A reusable filter bag for a pool vacuum needs the strip that joins its two flat sides and forms its floor, far end and top; the bag is 81 mm wide and holds half a kilogram of wet debris. With the tub's floor under its middle as datum, the bag's 66 mm high mouth is centred 65 mm forward and 62 mm up at its open edge and leans 45 degrees, ribs stand 3.5 mm high on the floor and 115 mm back, and there are 109 mm of height. An elastic cuff is sewn round the mouth, and the owner must be able to turn the bag inside out through a 160 mm zipper. Each year takes 40,000 strips.

Polyester felt filters through its whole surface and is cheap to cut and sew. One strip, 1 mm thick, makes every wall between the sides, so there is no seam across the floor where wet dirt lies.

It is 79 mm wide between the two sides. From the mouth it slopes down to a floor 4 mm above the tub's, just clear of the ribs, then rises at the far end 110 mm back and returns along the top. That gives the bag about 1 litre.

Both edges have 10 mm seam allowances, folded in and clipped at the corners so that they lie flat. They lie over the outside of the sides, which makes the bag 83 mm wide across its seams, and they leave out the 10 mm next to the mouth, where the cuff joins the strip to the sides. The zipper's slot, 160 by 6 mm, is in the top, away from the load. The strip and its slot are cut flat on a steel-rule die, and the folds are then pressed in over a hot form.

The model, in CadQuery:

```python
"""Bag gusset. One strip for the floor, end and top of the bag, with z across it.

x runs back from the tub's middle, and y runs up from 29 below the tub's floor.
"""

from math import atan2, cos, radians, sin, tan
import cadquery as cq

INLET_X = -90
INLET_Y = -94
INLET_Z = 62
INLET_TILT = 45
BAG_T, BAG_W, BAG_SEAM, SEAM_GAP, BAG_FOLD_R = 1, 81, 10, 0.5, 1
BAG_MOUTH_H, BAG_MOUTH_FROM, BAG_MOUTH_TO = 66, 41, 51  # along the inlet
BAG_BELLY_Y, BAG_END_Y, BAG_FLOOR_Z = 10, 110, 33
ZIPPER_Y = 15
ZIPPER_L = 160
ZIPPER_W = 6

INLET = cq.Plane(
    origin=(INLET_X, INLET_Y, INLET_Z),
    xDir=(1, 0, 0),
    normal=(0, sin(radians(INLET_TILT)), cos(radians(INLET_TILT))),
)


def mouth_corner(side, along):
    """A corner of the bag's mouth; the vacuum's y and z are the strip's x and y."""
    at = INLET.toWorldCoords((0, side * BAG_MOUTH_H / 2, along))
    return cq.Vector(at.y, at.z, 0)


def fold_angle(a, b, c):
    """The turn at b in radians, positive to the left."""
    before, after = b - a, c - b
    return atan2(before.cross(after).z, before.dot(after))


BAG_TOP_Z = mouth_corner(-1, BAG_MOUTH_TO).y
BAG_CORNERS = [  # the outside of the gusset, from the lower lip of the mouth round to the upper one
    mouth_corner(1, BAG_MOUTH_FROM),
    mouth_corner(1, BAG_MOUTH_TO),
    cq.Vector(BAG_BELLY_Y, BAG_FLOOR_Z, 0),
    cq.Vector(BAG_END_Y, BAG_FLOOR_Z, 0),
    cq.Vector(BAG_END_Y, BAG_TOP_Z, 0),
    mouth_corner(-1, BAG_MOUTH_TO),
    mouth_corner(-1, BAG_MOUTH_FROM),
]
BAG_FOLDS = [fold_angle(a, b, c) for a, b, c in zip(BAG_CORNERS, BAG_CORNERS[1:], BAG_CORNERS[2:])]
BAG_RADII = [BAG_FOLD_R + BAG_T * (angle > 0) for angle in BAG_FOLDS]
GUSSET_W = BAG_W - 2 * BAG_T


def gusset_panels():
    """The flat stretches between the gusset's folds: a plane at the start of each, with y inward, and its length."""
    backs = [0, *[r * tan(abs(angle) / 2) for r, angle in zip(BAG_RADII, BAG_FOLDS)], 0]
    return [
        (
            cq.Plane(origin=a + (b - a).normalized() * before, xDir=b - a, normal=(0, 0, 1)),
            (b - a).Length - before - after,
        )
        for a, b, before, after in zip(BAG_CORNERS, BAG_CORNERS[1:], backs, backs[1:])
    ]


def gusset_strip(panels):
    """The folded strip, without its seam allowances."""
    outside = [(p.toWorldCoords((0, 0)), p.toWorldCoords((length, 0))) for p, length in panels]
    inside = [(p.toWorldCoords((length, BAG_T)), p.toWorldCoords((0, BAG_T))) for p, length in reversed(panels)]

    start, end = outside[0]
    strip = cq.Workplane("XY").moveTo(start.x, start.y).lineTo(end.x, end.y)
    for start, end in outside[1:]:
        strip = strip.tangentArcPoint((start.x, start.y), relative=False).lineTo(end.x, end.y)

    start, end = inside[0]
    strip = strip.lineTo(start.x, start.y).lineTo(end.x, end.y)
    for start, end in inside[1:]:
        strip = strip.tangentArcPoint((start.x, start.y), relative=False).lineTo(end.x, end.y)
    return strip.close().extrude(GUSSET_W / 2, both=True)


def seam_allowance(length):
    """Folded in over a side of the bag; its ends are clipped, so that it lies flat at the corners."""
    fold, edge = BAG_FOLD_R + BAG_T, GUSSET_W / 2
    section = (
        cq.Workplane("YZ")
        .moveTo(0, edge - 1)
        .lineTo(0, edge)
        .tangentArcPoint((fold, edge + fold), relative=False)
        .lineTo(BAG_SEAM, edge + fold)
        .lineTo(BAG_SEAM, edge + BAG_FOLD_R)
        .lineTo(fold, edge + BAG_FOLD_R)
        .tangentArcPoint((BAG_T, edge), relative=False)
        .lineTo(BAG_T, edge - 1)
        .close()
        .extrude(length)
    )
    start, end, flap = SEAM_GAP, length - SEAM_GAP, BAG_SEAM - fold
    clipped = [
        (start, 0), (end, 0), (end, fold),
        (end - flap, BAG_SEAM), (start + flap, BAG_SEAM), (start, fold),
    ]
    return section.intersect(cq.Workplane("XY").polyline(clipped).close().extrude(BAG_W))


ZIPPER = cq.Plane(origin=(ZIPPER_Y, BAG_TOP_Z - BAG_T, 0), xDir=(1, 0, 0), normal=(0, 1, 0))  # under the gusset's top

panels = gusset_panels()
gusset = gusset_strip(panels)
for plane, length in panels[1:-1]:
    seam = seam_allowance(length)
    for side in (seam, seam.mirror("XY")):
        gusset = gusset.union(cq.Workplane(obj=side.val().moved(cq.Location(plane))))
gusset = gusset.cut(cq.Workplane(ZIPPER).slot2D(ZIPPER_L, ZIPPER_W).extrude(BAG_T))

result = gusset
```
